Needed: the level arm that carries a stereo microscope in front of a work table. x is measured along it from the axis of the post that supports it.

1. It passes through a clamp block that reaches from x = -76 to +29 mm, with a bore of 25.2 mm. The last 6 mm at the +29 end are opened to 33 mm, so that an end cap can sink in. The operator can slide and turn it there.
2. The microscope weighs 2.3 kg. Its mount has a bore for a 25 mm bar, is 40 mm long, and sits with its middle at x = -206 mm.
3. Neither block nor mount may slip off an end. Caps of 32 mm diameter are available, with M5 screws that reach 7 mm in.
4. An operator may lean on the eyepieces, 150 mm in front of the bar's axis, with 50 N without the view drifting noticeably. The work is 340 mm behind that axis.
5. It is handled daily in a clean room.
6. One per machine, 60 a year.

The microscope's mount fixes the diameter at 25 mm. The open question is whether a bar of that size is stiff enough. Weight and leaning hand make 22.6 + 50 = 73 N, 130 mm outside the block. That gives 9,500 Nmm / 1,530 mm³ = 6 MPa and a sag of 0.014 mm. The hand also twists the free bar by 50 x 150 x 130 / (77,000 x 38,300) = 0.0003 rad, or 0.1 mm at the work. Solid bar is enough.

Stainless steel 303 stays clean under bare hands and has no coating to wear off in the clamps. The piece is bright bar, sawn and tapped; nothing is turned.

One cap stops against the mount at x = -226 mm, and the other sinks into the block as far as x = +23 mm, so mount and block take up 249 mm between them. A length of 280 mm leaves 31 mm for adjustment. Both ends have the same M5 thread, 9 mm deep, for the caps, so the boom can go in either way round.

The model, in build123d:

```python
"""Boom, drawn upright: z runs along it from the microscope's end, which stands at x = -232 mm as set."""

from functools import cache
from build123d import *

PITCH = {1.6: 0.35, 2: 0.4, 2.5: 0.45, 3: 0.5, 4: 0.7, 5: 0.8, 6: 1, 8: 1.25, 10: 1.5, 12: 1.75}
DOWN = (0, 0, -1)
BOOM_D = 25
BOOM_L = 280


def seat(point, out):
    return Location(Plane(point, z_dir=out))


def top(pattern, z):
    return [Pos(x, y, z) for x, y in pattern]


def under(pattern, z):
    return [seat((x, y, z), DOWN) for x, y in pattern]


def boss(seats, d, height):
    with Locations(*seats):
        Cylinder(d / 2, height, align=(Align.CENTER, Align.CENTER, Align.MIN))


def drill(seats, d, depth):
    with Locations(*seats):
        Hole(d / 2, depth)


def tap(seats, m, depth, through=False):
    """A thread at its major diameter; a blind one has two pitches of core hole under it."""
    drill(seats, m, depth)
    if not through:
        drill(seats, m - PITCH[m], depth + 2 * PITCH[m])


ORIGIN = [(0, 0)]


@cache
def make_boom():
    with BuildPart() as boom:
        boss(top(ORIGIN, 0), BOOM_D, BOOM_L)
        tap(under(ORIGIN, 0) + top(ORIGIN, BOOM_L), 5, 9)
    return boom.part


result = make_boom()
```
